A switchgear truck pulls itself into its cubicle by two hooks on one cross shaft. They grip fixed pins, and swinging back they push the truck out again. We need 800 hooks a year.

Measure from the shaft's axis. The shaft is 32 mm thick and lies 178 mm above the floor. In the home position the hook hangs down with its mouth toward the truck's front; from there it swings 104° to the rear and up.

The pins lie 78 to 106 mm below the axis and must pass under the raised hook. At home, keep a space 60 mm across free for the pin, centred 36 mm ahead of the axis and 78 mm below it. The truck's side rail begins 14 mm outside the hook's middle plane.

At full hand effort the pull is about 1.5 kN, an estimate still to be tested. One hook may have to take it all, in either direction.

One edge has to pull the truck in and another has to push it out. The arm and the long beak do the first, and a prong ahead of the pin does the second.

As the hook swings to the rear, arm and beak move away from the pin, so without the prong they would give no push at all. The prong's blunt end has one corner 80 mm ahead of the axis and 70 mm below it, the other 90 mm ahead and 55 mm below. It swings down in front of the pin and pushes it to the rear, until the pin lies about 75 mm behind the axis. Raised, it stays 73 mm below the axis, clear of the pins. With 1.5 kN at its end, 72 mm from a root 32 mm deep, it sees about 53 MPa.

On the way in the beak comes down behind the pin and pulls on it until the pin lies in the mouth. For that the pin must first lie 80 to 120 mm behind the axis; if the truck is rolled in farther, the prong lands on the pin. The cubicle's designer is asked for a mark that shows the truck's place. The arm's front edge runs down into a hollow of 32 and 40 mm radius, which leaves the pin its space. At home the beak reaches 110 mm forward under the pin. Raised, its tip stays about 76 mm below the axis, so the pins pass underneath. No corner lies more than 171 mm from the axis, which keeps the hook off the floor through its whole swing.

The beak is the weak part. With 1.5 kN at its tip, 62 mm from a root 25 mm deep and 12 mm thick, it sees about 75 MPa. The prong, at 53 MPa, is stronger. S235 plate is enough for both.

The 32.2 mm bore slides along the shaft to its place, where the hook is welded. Laser cutting gives this curved outline without dies. Hook and shaft are zinc-plated together.

CAD program (build123d, mm):

```python
"""Hook."""

import math
from build123d import *

LOOSE = 0.2
HOOK_SHAFT_D = 32
Z = Vector(0, 0, 1)
ORIGIN = Vector(0, 0)
STANDING = (Align.CENTER, Align.CENTER, Align.MIN)
CUT = Mode.SUBTRACT


def outline(*corners):
    """A polygon. A corner is a point, (u, v), or, if it is rounded, (point, radius) or (u, v, radius)."""
    corners = [(c, 0) if isinstance(c, Vector) else c if isinstance(c[0], Vector) else (Vector(*c[:2]), sum(c[2:])) for c in corners]
    turns = []
    for k, (point, radius) in enumerate(corners):
        back, ahead = ((corners[n % len(corners)][0] - point).normalized() for n in (k - 1, k + 1))
        half = math.radians(back.get_angle(ahead)) / 2
        leg, crown = radius / math.tan(half), radius / math.sin(half) - radius
        turns.append([point + back * leg, point + (back + ahead).normalized() * crown, point + ahead * leg] if radius else [point])
    return closed(turns)


def closed(turns):
    """The face inside a chain of corners and three-point arcs that straight lines join."""
    arcs = [Edge.make_three_point_arc(*turn) for turn in turns if len(turn) == 3]
    lines = [Edge.make_line(a[-1], b[0]) for a, b in zip(turns, turns[1:] + turns[:1]) if (a[-1] - b[0]).length > 1e-6]
    with BuildSketch() as sketch:
        make_face(arcs + lines)
    return sketch.sketch


def plate(sketch, thickness, mode=Mode.ADD):
    """Extrudes the sketch evenly to both sides."""
    extrude(sketch, amount=thickness / 2, both=True, mode=mode)


def aim(point, way):
    return Location(Plane(Vector(point), z_dir=way))


def drill(d, *points, along=Z, depth=None):
    """Holes through all, or from the points to a depth."""
    with Locations(*[aim(point, along) for point in points]):
        Cylinder(d / 2, depth or 4000, align=STANDING if depth else Align.CENTER, mode=CUT)


with BuildPart() as part:
    # The second and third corners are the end of the prong, which pushes the truck out
    plate(outline((-24, 24, 22), (-90, -55, 4), (-80, -70, 4), (-24, -25, 30), (2, -85, 32), (-35, -124, 40), (-108, -118, 4), (-110, -130, 6), (-20, -156, 70), (42, -95, 70), (26, 24, 22)), 12)
    drill(HOOK_SHAFT_D + LOOSE, ORIGIN)

result = part.part
```
